- A pivot for a service prop that swings up by hand and holds a cart's empty lifting deck.
- Datum: the vertical inner face of a frame tube, 100 mm high. The pivot's axis is square to it.
- The prop is a 20 mm thick plate with a 20.5 mm bore. It must swing freely through 97 degrees and stay clear of the tube's face and of the weld.
- A washer, 24 mm across, and an M8 x 16 bolt keep the prop on.
- Load: the empty deck weighs about 5.5 kN. Two props share it, but one pivot should survive all of it.
- Worked a few times a year, in a dusty hall.
- 80 a year.

The prop needs a journal and something to hold it off the weld, so I turn both in one piece from S235 bar.

A shoulder, 32 mm across and 6 mm long, is welded to the tube and spaces the plate. The journal is 20 mm across and 21 mm long. That leaves the 20 mm plate 1 mm of end play when the washer is tight.

The weakest place is the journal's root, 10.5 mm from the plate's middle. If one stud took all 5.5 kN, bending there would be about 75 MPa with the M8 hole counted. S235 is enough.

The M8 thread is tapped after welding. A 0.5 mm chamfer leads the plate on.

The model, in build123d:

```python
"""Prop stud."""

from build123d import *

LEAD_IN = 1
PROP_T = 20
PROP_PLAY = 0.5
STUD_D = 20
STUD_SHOULDER_D = 32
STUD_SHOULDER = 6
STUD_L = STUD_SHOULDER + PROP_T + 2 * PROP_PLAY
FOOTED = (Align.CENTER, Align.CENTER, Align.MIN)


def rims(part, d, z):
    """The round edges of that diameter at that height."""
    return [e for e in part.edges().filter_by(GeomType.CIRCLE) if abs(2 * e.radius - d) < 0.01 and abs(e.arc_center.Z - z) < 0.01]


with BuildPart() as p:
    Cylinder(STUD_SHOULDER_D / 2, STUD_SHOULDER, align=FOOTED)
    Cylinder(STUD_D / 2, STUD_L, align=FOOTED)
    Hole(4)  # M8
    chamfer(rims(p.part, STUD_D, STUD_L), LEAD_IN / 2)

result = p.part
```
